- Pulls one finger of a robot's gripper shut, and pushes it open. Four are made a year.
- Datum: the finger bar's pivot; a forward along the gripper, b outward from its centre line, mm. The pivot is at a 0, b 71.
- One end turns on a Ø4 pin in the bar, 36 from the pivot. The bar swings from 16° inward (shut) to 12° outward (open).
- The other end turns on a Ø4 pin in a crosshead that slides along a at b 30, behind the first pin. It may run anywhere from a −10 to 17.
- The crosshead pulls each link with up to 1,000 N along a.
- Both pins sit in slots 4.2 wide.
- Wet and gritty; no one greases it.

The length settles the force. With the finger open the pins are 48.7 mm apart sideways, so a link near that length stands almost square to the pull. At 50 mm it would stand at 77° and carry 4.4 kN. At 53.5 mm it stands at 66° and carries 2.4 kN, and the crosshead runs from a −9 to 13, within its room.

The slots allow 4 mm of thickness. A strip 9 mm wide leaves (9 − 4.05) × 4 = 19.8 mm² beside the pin, or 122 MPa, which 304 stands, and it doesn't rust in an ungreased joint. The link is cut by laser with fully round ends. The two eyes are reamed to 4.05 mm, since a laser-cut hole is too rough for a pin to turn in.

The part in CadQuery (millimetres):

```python
"""Finger link. The origin is the middle of the eye on the crosshead's pin, not the bar's pivot; x runs to the eye on the bar's pin, z across the thickness."""

import cadquery as cq

LINK_L = 53.5
LINK_W = 9
LINK_T = 4
LINK_PIN_D = 4

LINK_EYE = LINK_PIN_D + 0.05

link = (
    cq.Workplane("XY")
    .center(LINK_L / 2, 0)
    .slot2D(LINK_L + LINK_W, LINK_W)
    .extrude(LINK_T / 2, both=True)
    .faces(">Z")
    .workplane(origin=(0, 0, 0))
    .pushPoints([(0, 0), (LINK_L, 0)])
    .hole(LINK_EYE)
)

result = link
```
